We need the ring that frames the mouth of a telescopic beam on a forestry head, 12 a year. The outer tube is 180 mm square with 12 mm corner radii and an 8 mm wall. It ends 8 mm behind your front face.

Four bronze slide pads sit inside the mouth, one per side. Each has an outward lip, 100 mm wide and 6 mm thick, that lies on the tube's end over a 1 mm shim and reaches 95 mm from the beam's axis. The shim is bent and also runs between the pad and the tube's wall. Two 8 mm keeper plates close the front and reach 113 mm above and below the axis. Their holes, for M8 bolts, are at (±108, ±65) and (±62, ±102) from the axis, across and up.

A loaded pad presses outward on the tube with 62 kN, and friction drags it forward with 6.2 kN. A sliding carriage passes 120 mm below the axis and 141 mm to each side. Expect mud and grit.

The ring has to stiffen the tube's mouth, house the lips and hold the keepers. At 12 a year it is cut from 15 mm S355 plate, which welds readily to the tube.

The opening is 180.3 mm square, so the ring slides over the tube for welding. Four notches, 100.6 mm wide and reaching 95.3 mm from the axis, take the pad lips with 0.3 mm to spare. The lips are then trapped between tube and keepers.

Outside it measures 250 × 230 mm with 18 mm corners. That clears the carriage by 5 mm below and 16 mm at each side, and leaves about 20 mm of steel under the lower notch.

Eight M8 holes are tapped right through. The dragged pad pulls with 6.2 kN, which is 3.1 kN for each of the two nearest bolts. The upper and lower lips bear on the keepers 14 mm inside the bolts, and the keepers pry on their outer edge, 11 mm outside them. Each bolt there takes 3.1 × 25 / 11 = 7.0 kN, which an M8 of class 8.8, tightened to about 17 kN, holds. Tapping the plate saves nuts behind it, where the tube leaves little room for a spanner.

The part in build123d (millimetres):

```python
"""Collar."""

from build123d import *

SLIP = 0.3
OUTER = 180
BEAM_WALL = 8
BEAM_R = 12
COLLAR_T = 15
COLLAR_W = 250
COLLAR_H = 230
KEEPER_BOLTS = [(108, -65), (108, 65), (62, -102), (62, 102)]
PAD_W = 100
PAD_LIP = 14
SHIM_T = 1


def holes(d, *spots):
    with Locations(*spots):
        Circle(d / 2, mode=Mode.SUBTRACT)


with BuildPart() as collar:
    with BuildSketch():
        RectangleRounded(COLLAR_W, COLLAR_H, 18)
        RectangleRounded(OUTER + SLIP, OUTER + SLIP, BEAM_R, mode=Mode.SUBTRACT)
        for angle in (0, 90):  # notches for the pads' lips
            Rectangle(OUTER + 2 * (PAD_LIP - SHIM_T - BEAM_WALL + SLIP), PAD_W + 2 * SLIP, angle, mode=Mode.SUBTRACT)
        holes(8, *[(s * y, z) for y, z in KEEPER_BOLTS for s in (-1, 1)])
    extrude(amount=COLLAR_T)

result = collar.part
```
